A tension spring throws the breaker's main shaft round when it opens. The spring's fixed end needs an anchor inside the gas-filled tank.
- The anchor stands on the inner face of the front wall: 3 mm stainless 304 sheet. The mechanism later covers the wall's other side, where no screw can then be tightened.
- The spring has 4.5 mm wire, coils 32 mm outside and an end loop 23 mm inside. Its axis runs parallel to the wall, 20 mm from the inner face.
- It pulls along the wall with 300 N when the breaker is open and 630 N when it is closed, for 10,000 operations.
- The loop is hooked on by hand in the finished tank and must not wander along the anchor.
- Live parts lie beyond, so nothing may stand more than 40 mm off the wall.
- Dry SF6, with -30 to +40 °C outside.
- 1,000 a year.

A screw through the wall could work loose behind the mechanism, so the anchor is a plain post welded on. It is turned from stainless 304 bar, the wall's own grade, which welds to it without trouble and needs no coating in dry gas.

The post is 18 mm thick and 27 mm long. At the wall the closed spring bends it with 630 N x 20 mm. Over a section modulus of 573 mm³ that is 22 MPa in the post. The 3 mm sheet is the weaker place: round the 18 mm foot it takes 12,600 N mm / (2π x 9 mm) = 223 N mm per mm, and 6 x 223 / 3² gives 149 MPa. That stays under the 210 MPa at which 304 may yield, and each operation swings it by only 78 MPa, which a weld all round the foot bears for 10,000 operations.

A neck 10 mm in diameter and 6 mm wide is centred 20 mm from the wall. It keeps the 4.5 mm wire in line, and the 32 mm coils then clear the wall by 4 mm. The shoulders on both sides are 4 mm high, so the loop can't wander off. The 18 mm head still passes through the 23 mm loop, and its 1.5 mm chamfer helps the loop over.

CAD program (build123d, mm):

```python
"""Spring post. Welded inside the front wall, necked for the opening spring's hook"""

from build123d import *

TANK_Y = 230
WALL = 3
PIN_D = 10
OPENING_Y = -207
POST_D = 18


def outline(*points, plane=Plane.XY):
    with BuildSketch(plane) as sketch:
        with BuildLine():
            Polyline(*points, close=True)
        make_face()
    return sketch.sketch


def half_section(*points):
    """Radius and height, to be revolved about z."""
    return outline(*points, plane=Plane.XZ)


def stepped(start, *steps, bore=0):
    """Half section of a turned piece: from start, each step is a diameter and where it ends."""
    points, z = [(bore / 2, start)], start
    for d, end in steps:
        points += [(d / 2, z), (d / 2, end)]
        z = end
    return half_section(*points, (bore / 2, z))


def rims(piece, *spots):
    """The round edges, each given by its diameter and height."""
    return piece.edges().filter_by(GeomType.CIRCLE).filter_by(lambda e: any(abs(2 * e.radius - d) + abs(e.arc_center.Z - z) < 1e-3 for d, z in spots))


neck = TANK_Y - WALL + OPENING_Y
with BuildPart() as post:
    revolve(stepped(0, (POST_D, neck - 3), (PIN_D, neck + 3), (POST_D, neck + 7)), Axis.Z)
    chamfer(rims(post, (POST_D, neck + 7)), 1.5)

result = post.part
```
